Where a robot's upper arm forks to hold the elbow, a thin cast cover closes the right-hand prong. Design the seal beneath it. Take the elbow axis as origin, x forward, z up along the arm. The joint's outer edge is a belt round circles at (0, 0) radius 131, (−18, −243) radius 96 and (0, −265) radius 79. Round the top, the prong's window comes out to 113 mm from the origin. Seven M6 screws sit at radius 121 at 25, 90 and 155°, and at (−118, −90), (105, −90), (−104, −240) and (74, −240). At each, a cover land of 10 mm diameter keeps the faces 1 mm apart. The lower end has no screw between the last two. The joint is still, hosed daily, and must meet IP67. Quantity: 400 a year.

With 178 mm between the two lowest screws and a thin cover, the seal must close at low pressure. Closed-cell silicone sponge does that. At 1.5 mm thick it is squeezed to the lands' 1 mm, a third of its thickness.

The band is 11.4 mm wide and set 0.6 mm in from the edge. At the top its inner edge lies 119 mm from the axis, still on metal, as the window ends at 113. Tabs widen it at the screws, so the sponge also passes inside each land.

Six lands get a 10 mm round hole, with over 4 mm of sponge left outside. The screw at (−118, −90) is nearer the edge and would leave a strip of only 1.4 mm, which would tear in the die or in the fitter's hands. There the hole is opened to the edge as a notch, and the sponge inside the land does the sealing. It is cut from sheet on a steel-rule die.

The part in build123d (millimetres):

```python
"""Right fork gasket, drawn flat: x forward, y up along the arm, thickness along z. The elbow axis lies at (0, 905), not at the origin."""

import math
from build123d import *

ARM_LENGTH = 905
SPONGE = 1.5
LAND_D = {5: 8, 6: 10}
SPONGE_WEB = 3
FORK_R = 131
FORK_SIDE = [(0, ARM_LENGTH, FORK_R), (-18, 662, 96), (0, 640, 79)]
Z = Vector(0, 0, 1)
LEFT, RIGHT = 1, -1


def belt(circles, grow=0):
    """The face inside a belt laid anticlockwise round circles (x, y, radius); a negative radius is a hollow corner."""
    circles = [(Vector(x, y), r + grow) for x, y, r in circles]
    normals = []
    for (a, ra), (b, rb) in zip(circles, circles[1:] + circles[:1]):
        normals.append((b - a).normalized().rotate(Axis.Z, -math.degrees(math.acos((ra - rb) / (b - a).length))))
    edges = []
    for k, (centre, r) in enumerate(circles):
        ahead, ahead_r = circles[(k + 1) % len(circles)]
        start, end = centre + normals[k - 1] * r, centre + normals[k] * r
        edges += [Edge.make_tangent_arc(start, Z.cross(normals[k - 1]), end), Edge.make_line(end, ahead + normals[k] * ahead_r)]
    return Face(Wire(edges))


def disc(d, x=0, y=0):
    return Face(Wire.make_circle(d / 2, Plane((x, y, 0))))


def band(circles, outer, inner):
    """The strip between two offsets of an outline."""
    return Face(belt(circles, outer).outer_wire(), [belt(circles, inner).outer_wire()])


def spun(profile, axis=Z, origin=(0, 0, 0)):
    """A solid of revolution from (diameter, position) corners."""
    plane = Plane(origin, z_dir=axis)
    return Solid.revolve(Face(Wire.make_polygon([plane.from_local_coords((d / 2, 0, at)) for d, at in profile])), 360, Axis(origin, axis))


def rod(d, start, end, axis=Z, origin=(0, 0, 0), draft=0):
    return spun([(0, start), (d, start), (d - 2 * abs(end - start) * math.tan(math.radians(draft)), end), (0, end)], axis, origin)


def cut(*solids):
    add(list(solids), mode=Mode.SUBTRACT)


def round_about(x, z, radius, angles):
    return [(x + radius * math.cos(math.radians(a)), z + radius * math.sin(math.radians(a))) for a in angles]


FORK_HOLES = {RIGHT: round_about(0, ARM_LENGTH, 121, (25, 90, 155)) + [(-118, 815), (105, 815), (-104, 665), (74, 665)],
              LEFT: round_about(0, ARM_LENGTH, 90, (45, 135, 225, 315)) + [(x, z) for x in (18, -46) for z in (686, 622)]}


def sheet(face, thickness, holes=()):
    """A flat piece with round holes (x, y, diameter)."""
    with BuildPart() as flat:
        extrude(face, thickness, dir=Z)
        cut(*[rod(d, 0, thickness, origin=(x, y, 0)) for x, y, d in holes])
    return flat.part


def gasket_outline(circles, width, holes, m, edge=-0.6, strips=()):
    """A band with a tab to each screw"""
    rim, tab = belt(circles, edge), 1.4 * m
    with BuildSketch() as outline:
        add(band(circles, edge, -width))
        for x, y in holes:
            near = rim.outer_wire().distance_to_with_closest_points(Vector(x, y))[1]
            add(belt([(x, y, tab), (near.X, near.Y, tab)]) & rim)
        for strip in strips:
            add(strip & rim)
    return outline.sketch.face()


circles = FORK_SIDE
width = 12
holes = FORK_HOLES[RIGHT]
m = 6

face, land = gasket_outline(circles, width, holes, m), LAND_D[m] / 2
with BuildSketch() as outline:
    add(face)
    for x, y in holes:
        gap, near, _ = face.outer_wire().distance_to_with_closest_points(Vector(x, y))
        add(belt([(x, y, land), (near.X, near.Y, land)]) if gap < land + SPONGE_WEB else disc(LAND_D[m], x, y), mode=Mode.SUBTRACT)

result = sheet(outline.sketch.face(), SPONGE)
```
